In a drone's two-axis camera mount, this link turns with the roll motor and holds the camera between two tilt pivots. From the point where the axes cross, the roll motor's face lies 22 mm behind, with a 5 mm pilot and two M2 threads 11 mm apart; the pivots are 22 mm drums whose outer faces lie 23 mm to each side, each with a 4 mm centre bore and two M2 threads 9 mm apart, one above the other. The drums' screws also hold a cap on the outside of the link at each pivot; its pilot, 3.8 mm across and 2.6 mm long, goes through the link into the drum's bore. The camera sweeps to 16.5 mm behind the tilt axis, and the roll motor's screws are put in from that side with heads 2 mm high. In a hard landing the link takes about 5 N in any direction; 2,000 are needed yearly.

Three flat mounting faces at right angles make a U, and at 2,000 a year a laser-cut blank with two bends is the plain way to it. I choose 5052-H32 because it bends without cracking, and anodise it.

The sheet is 2 mm, bent to an inside radius of 2 mm. The web's back lies on the motor at 22 mm, its front at 20 mm. Screw heads reach to 18 mm, which leaves the camera 1.5 mm.

Web and arms are 14 mm high, and the arm ends widen to 22 mm rounds that match the drums. Sideways, 5 N on a 21 mm lever gives 105 N·mm. At the web's screw holes 11.6 × 2 mm is left, so that is 105/7.7 = 14 MPa.

A 5.2 mm hole takes the motor's pilot and 4 mm holes line up with the drums' bores and let the caps' 3.8 mm pilots through, 0.6 mm into the drums. The screw holes are 2.4 mm, so the pilots do the centring.

The part in CadQuery (millimetres):

```python
"""Yoke. Its origin is where the roll and tilt axes cross."""

import math
import cadquery as cq

M2_CLEAR = 2.4
DRUM_D, DRUM_LONG, STATOR_SCREWS, ROTOR_SCREWS, DRUM_BORE, ROTOR_PILOT = 22, 9, 9, 11, 4, 5.2
CAMERA_WIDE = 28
YOKE_THICK, YOKE_BEND, YOKE_HIGH, YOKE_DEEP = 2, 2, 14, 20
YOKE_HALF = CAMERA_WIDE / 2 + DRUM_LONG


def rounded(grow):
    """A block with its two far corners rounded, larger than the yoke's inside by grow."""
    return (
        cq.Workplane("XY", origin=(0, -DRUM_D, 0))
        .box(2 * (YOKE_HALF + grow), DRUM_D + YOKE_DEEP + grow, 2 * DRUM_D, centered=(True, False, True))
        .edges("|Z and >Y")
        .fillet(YOKE_BEND + grow)
    )


YOKE_STRAIGHT = YOKE_DEEP - YOKE_BEND
YOKE_SLANT = math.atan2(YOKE_HIGH / 2, YOKE_STRAIGHT) + math.acos(DRUM_D / 2 / math.hypot(YOKE_HIGH / 2, YOKE_STRAIGHT))
YOKE_TANGENT = (DRUM_D / 2 * math.cos(YOKE_SLANT), DRUM_D / 2 * math.sin(YOKE_SLANT))

side = (
    cq.Workplane("YZ")
    .moveTo(*YOKE_TANGENT)
    .lineTo(YOKE_STRAIGHT, YOKE_HIGH / 2)
    .lineTo(DRUM_D, YOKE_HIGH / 2)
    .lineTo(DRUM_D, -YOKE_HIGH / 2)
    .lineTo(YOKE_STRAIGHT, -YOKE_HIGH / 2)
    .lineTo(YOKE_TANGENT[0], -YOKE_TANGENT[1])
    .threePointArc((-DRUM_D / 2, 0), YOKE_TANGENT)
    .close()
    .moveTo(0, 0)
    .circle(DRUM_BORE / 2)
    .rarray(1, STATOR_SCREWS, 1, 2)
    .circle(M2_CLEAR / 2)
    .extrude(2 * YOKE_HALF, both=True)
)

rotor_holes = (
    cq.Workplane("XZ", origin=(0, YOKE_DEEP, 0))
    .circle(ROTOR_PILOT / 2)
    .rarray(ROTOR_SCREWS, 1, 2, 1)
    .circle(M2_CLEAR / 2)
    .extrude(-YOKE_THICK)
)

yoke = rounded(YOKE_THICK).cut(rounded(0)).intersect(side).cut(rotor_holes)

result = yoke
```
